Design the end cover of a pump's oil tank. Datum: the cover's sealing face, at mid width, level with the milled seats of the tank's feet, which lie up to 3.5 mm above its cast bottom; x across, y up, z outwards.

- Tank end 180 x 260 mm; opening 140 x 214 mm, centred at y 129.
- Ten M6 threads: x ±79 at y 13, 90, 168 and 245; x 0 at y 13 and 245.
- Spin-on filter, can 76 x 90 mm, 3/4-16 nipple, seal ring 63 to 69 mm in a groove 63 to 71 mm, axis at x −33, y 49. Oil enters its outer ring and leaves by the nipple.
- Pickup tube, 8 mm, from inside at x −20.4, y 31.
- Outgoing oil line: M10 x 1 banjo, facing −x, at x −94, y 49, z 11.
- Fill plug M24 x 1.5, head 32 mm, carrying a 50 mm gauge to be read from above.

Inside: oil at 105 °C, 0.6 bar gauge. 400 a year.

Pressure pushes with 140 x 214 x 0.06 = 1.8 kN, 180 N a screw. A strip across the opening, 11 mm thick, sees only 7 MPa, so aluminium is ample. With this many ports, a sand casting in A356 puts the metal where the threads are.

The cover is 176 x 250 mm. A round pad rises to z 32 for the filter. That height leaves 12 mm of nipple thread above the cross bore, which carries clean oil out to the banjo face through a rib. The pickup's bore runs straight through the pad into the filter's outer ring, so no pipe is needed outside.

The filler neck leans 25 degrees outwards, so the gauge faces someone standing there, and a second bore leads the oil into the tank. Sealing face, pad, banjo face, screw seats and filler mouth are milled; the rest stays as cast, with draft, and is painted.

The model, in FreeCAD:

```python
"""Service cover."""

import FreeCAD as App
import Part
from FreeCAD import Vector
from math import cos, radians, sin, tan

STOCK = 2.5
DRAFT = 1
BOSS_H = 23
RIB_W = 24
OIL_Z = 11
HATCH = (140, 214, 10)
HATCH_Z = 129
SERVICE_OUTLINE = (176, 250, 9)
SERVICE_T, SPIN_ON_AT, SPIN_ON_D, SPIN_ON_PAD, FEED_FACE = 11, (-33, 49), 76, 32, -94
FILL_AT = (45, 239, 27.5)
FILL_TILT = 25
PLUG_D = 32
PICKUP_SEAT = 7.92
PICKUP_SUNK = 12
X = Vector(1, 0, 0)
Z = Vector(0, 0, 1)


def polar(radius, angle, about=(0, 0)):
    return about[0] + radius * cos(radians(angle)), about[1] + radius * sin(radians(angle))


class Holes:
    def __init__(self, at, out, drill, depth, thread=0, pitch=0, tapped=0):
        self.at = [Vector(*p) for p in at]
        self.out = out
        self.drill, self.depth = drill, depth
        self.thread, self.pitch, self.tapped = thread, pitch, tapped


SERVICE_AT = [(i * 79, HATCH_Z + j) for i in (-1, 0, 1) for j in (-116, -39, 39, 116) if i or abs(j) > HATCH[1] / 2]
SUMP_AT = polar(22, -55, SPIN_ON_AT)
SERVICE_HOLES = Holes([(*p, SERVICE_T - 2) for p in SERVICE_AT], Z, 6.6, SERVICE_T - 1.5)
NIPPLE_TAP = Holes([(*SPIN_ON_AT, SPIN_ON_PAD)], Z, 17.5, 23, 19.05, 1.588, 12)  # 3/4-16 UNF
SUMP_HOLE = Holes([(*SUMP_AT, 0)], -Z, 7.7, SPIN_ON_PAD + 0.2, PICKUP_SEAT, 0, PICKUP_SUNK + 1)
FEED_PORT = Holes([(FEED_FACE, SPIN_ON_AT[1], OIL_Z)], -X, 9, 59, 10, 1, 12)
FILL_PORT = Holes([FILL_AT], Vector(0, *polar(1, FILL_TILT)), 22.5, 30, 24, 1.5, 16)
FILL_WAY = Holes([(FILL_AT[0], 208, 0)], -Z, 20, 18)


def drill(shape, *sets):
    for holes in sets:
        for p in holes.at:
            shape = shape.cut(Part.makeCylinder(holes.drill / 2, holes.depth, p, -holes.out))
            if holes.thread:  # with no pitch it is reamed
                shape = shape.cut(Part.makeCylinder(holes.thread / 2, holes.tapped, p, -holes.out))
    return shape


def spot_face(shape, holes, d, height=5):
    for p in holes.at:
        shape = shape.cut(Part.makeCylinder(d / 2, height, p, holes.out))
    return shape


def face_off(shape, out, at):
    return shape.cut(Part.makeCylinder(300, 100, at, out))


def trim_neck(shape, out, at, radius):
    """Cut the neck back to a sloping plane that runs into the plate with a fillet."""
    start = at - X * 30
    slope = X.cross(out)
    foot = start + slope * ((SERVICE_T - start.z) / slope.z)
    top = start + slope * ((60 - start.z) / slope.z)
    centre = foot + Vector(0, radius * (1 - out.z) / out.y, radius)
    low, high = centre - Z * radius, centre - out * radius
    middle = centre - (out + Z).normalize() * radius
    beyond = centre.y + 50 * out.y
    arc = Part.Arc(low, middle, high).toShape()
    rest = Part.makePolygon([high, top, Vector(start.x, beyond, 60), Vector(start.x, beyond, SERVICE_T), low])
    return shape.cut(Part.Face(Part.Wire([arc] + rest.Edges)).extrude(X * 60))


def inset(height):
    return height * tan(radians(2 * DRAFT))


def rounded_rectangle(at, length, width, radius, z, inward=0):
    x, y = length / 2 - radius, width / 2 - radius
    corners = [(x, y, 0), (-x, y, 90), (-x, -y, 180), (x, -y, 270)]
    arcs = [
        Part.makeCircle(radius - inward, Vector(at[0] + i, at[1] + j, z), Z, angle, angle + 90)
        for i, j, angle in corners
    ]
    edges = []
    for arc, following in zip(arcs, arcs[1:] + arcs[:1]):
        edges += [arc, Part.makeLine(arc.Vertexes[-1].Point, following.Vertexes[0].Point)]
    return Part.Wire(edges)


def drafted_block(at, length, width, radius, height):
    bottom = rounded_rectangle(at, length, width, radius, -STOCK)
    top = rounded_rectangle(at, length, width, radius, height - STOCK, inset(height))
    return Part.makeLoft([bottom, top], True, True)


def service_casting():
    mouth, out = Vector(*FILL_AT), FILL_PORT.out
    up = X.cross(out)
    neck = drafted_block((FILL_AT[0], 201), 42, 102, 5, 48)  # filler neck, overlong at its low end

    plate = drafted_block((0, HATCH_Z), *SERVICE_OUTLINE, SERVICE_T + STOCK)

    pad_r, pad_h = SPIN_ON_D / 2 + 2, SPIN_ON_PAD + 2 * STOCK
    pad_at = Vector(*SPIN_ON_AT, -STOCK)
    pad = Part.makeCone(pad_r, pad_r - inset(pad_h), pad_h, pad_at, Z)
    pad = pad.rotated(pad_at, Z, 180)  # seam on the feed boss side

    feed = drafted_block((FEED_FACE - STOCK - 1 + 30 / 2, SPIN_ON_AT[1]), 30, RIB_W, 3, BOSS_H + STOCK)

    casting = plate.multiFuse([neck, pad, feed]).removeSplitter()

    # feet of the neck, pad and feed boss, without the plate's own rim
    feet = []
    for e in casting.Edges:
        c = e.CenterOfMass
        if abs(c.z - SERVICE_T) < 0.01 and abs(c.x) < 80 and abs(c.y - HATCH_Z) < 123:
            feet.append(e)
    casting = casting.makeFillet(2, feet)

    casting = trim_neck(casting, out, mouth + out * 1.5, 2)
    casting = trim_neck(casting, up, mouth + up * 18, 2)
    return casting.removeSplitter()


cover = service_casting()
cover = face_off(cover, -Z, Vector(0, 0, 0))
cover = spot_face(cover, NIPPLE_TAP, SPIN_ON_D + 6)
cover = face_off(cover, -X, X * FEED_FACE)
cover = spot_face(cover, FILL_PORT, PLUG_D + 1)
cover = spot_face(cover, SERVICE_HOLES, 14)
cover = drill(cover, SERVICE_HOLES, NIPPLE_TAP, SUMP_HOLE, FEED_PORT, FILL_PORT, FILL_WAY)

result = cover.removeSplitter()
Part.show(result)
```
